A 13 kg battery sits in a well in a robot's floor, under a steel strap. Something soft must fill the gap between them near each end of the strap.

- The gap between battery lid and strap is 4.2 mm, and may vary by 1 mm.
- The strap is 40 mm wide. Its flat underside ends 169 mm from the battery's middle; the lid ends at 165 mm.
- A 2 g bump leaves 130 N to hold down, shared by two pads.
- The lid is plastic and must not be scratched.
- The pad must stay with the strap when the battery is changed.
- Damp air, no standing water.
- 200 a year.

Foam suits a gap that varies. I take 6 mm sheet of closed-cell EPDM foam, which doesn't soak up damp: in the 4.2 mm gap it is squeezed by 1.8 mm, or 30%, and if the gap grows by 1 mm it still presses with 0.8 mm of squeeze.

The pad is 50 × 38 mm, 1 mm inside the strap's edges on both sides. Two of them share 130 N over 3,800 mm², about 0.034 MPa, which is gentle on a plastic lid. A soft foam would go flat under it, so the sheet must be a medium grade, which presses back with 0.035 to 0.063 MPa when squeezed by 25%. With its middle 138 mm from the battery's, the pad ends at 163 mm, still on the lid and close to the strap's leg, where the strap bends least.

It is laser cut from sheet, with 3 mm corner radii, and glued to the strap on one face.

The part in CadQuery (millimetres):

```python
"""Battery pad."""

import cadquery as cq

STRAP_W = 40
PAD_T = 6

result = (
    cq.Workplane("XY")
    .rect(50, STRAP_W - 2)
    .extrude(PAD_T)
    .edges("|Z")
    .fillet(3)
)
```
